We need the sheet for the stator stack of a 12-pole servo motor, stack length 102.2 mm. Polar positions are from the shaft axis.

- Field: 340 Hz at rated speed; 22 Nm peak torque.
- Winding: 18 coils, one round each tooth, first tooth at 0°. A needle lays 30 turns of 0.85 mm wire through the slot mouth.
- Rotor: 51.0 mm over its band, with 0.5 mm of air around it.
- Housing: aluminium, bored 90 H7, warmed to fit. The shop's tightest fit is 0.1 mm nominal on diameter.
- Key pin: 3 mm thick, entering from outside at 0°, tip at radius 43.75.
- End formers: pegs up to 1.8 mm thick at radius 42.4, at 80°, 180° and 280°.

About 1.5 million sheets a year.

At 340 Hz the sheet's thickness matters: eddy loss grows with its square, so 0.5 mm sheet would double it against 0.35 mm. I take M270-35A, punched in a progressive die.

The outside is 90.1 mm for the 0.1 mm of shrink, and the bore is 52 mm for the air gap. Teeth are 5.2 mm wide, and the yoke is 3.9 mm thick behind the middle of each slot. Each tooth's flux splits two ways in the yoke, so the yoke can be thinner than the tooth. Slot mouths of 2.4 mm let the wire in.

The keyway, 3.1 mm wide with its floor at radius 43.5, and the three 2 mm peg holes all lie behind teeth. The keyway still leaves 3 mm of yoke, more than half a tooth. Slot corners have 0.4 mm radii.

CAD program (CadQuery, mm):

```python
"""Stator lamination."""

import math
import cadquery as cq

STATOR_BORE = 90
SLOTS = 18
SLOT_ANGLE = 360 / SLOTS
SHEET_T = 0.35
SHRINK = 0.1
STATOR_OD = STATOR_BORE + SHRINK
STACK_KEYWAY = (3.1, 43.5)  # width, radius of its floor
STATOR_ID = 52
TOOTH_W = 5.2
TOOTH_ROOT = 40.5
TOOTH_NECK = 27.6
TIP_AT = 26.9
SLOT_MOUTH = 2.4
SLOT_R = 0.4
PEG_AT = 42.4
PEG_HOLE = 2
PEG_ANGLES = (80, 180, 280)  # uneven, so that the formers go on one way only


def turned_by(point, degrees):
    a = math.radians(degrees)
    return (point[0] * math.cos(a) - point[1] * math.sin(a), point[0] * math.sin(a) + point[1] * math.cos(a))


def polar(radius, degrees):
    return turned_by((radius, 0), degrees)


PEGS = [polar(PEG_AT, a) for a in PEG_ANGLES]


def rounded_cutter(corners):
    """A sheet-thick prism from (x, y) corners, all rounded by SLOT_R."""
    return cq.Workplane("XY").polyline(corners).close().extrude(SHEET_T).edges("|Z").fillet(SLOT_R)


def slot_corners():
    """One slot about the x axis, open to the bore."""
    half = SLOT_ANGLE / 2
    side = [
        (STATOR_ID / 2 - 1.5, -SLOT_MOUTH / 2),
        (TIP_AT, -SLOT_MOUTH / 2),
        turned_by((TOOTH_NECK, TOOTH_W / 2), -half),
        turned_by((TOOTH_ROOT, TOOTH_W / 2), -half),
    ]
    return [*side, (TOOTH_ROOT / math.cos(math.radians(half)), 0), *[(x, -y) for x, y in side[::-1]]]


def keyway_corners():
    """In the back of the stack, behind a tooth."""
    width, floor = STACK_KEYWAY
    return [(x, side * width / 2) for x, side in ((floor, -1), (STATOR_OD / 2 + 0.6, -1), (STATOR_OD / 2 + 0.6, 1), (floor, 1))]


slot, keyway = rounded_cutter(slot_corners()), rounded_cutter(keyway_corners())

result = (
    cq.Workplane("XY")
    .circle(STATOR_OD / 2)
    .circle(STATOR_ID / 2)
    .pushPoints(PEGS)
    .circle(PEG_HOLE / 2)
    .extrude(SHEET_T)
    .cut(keyway)
)
for i in range(SLOTS):
    result = result.cut(slot.rotate((0, 0, 0), (0, 0, 1), (i + 0.5) * SLOT_ANGLE))
```
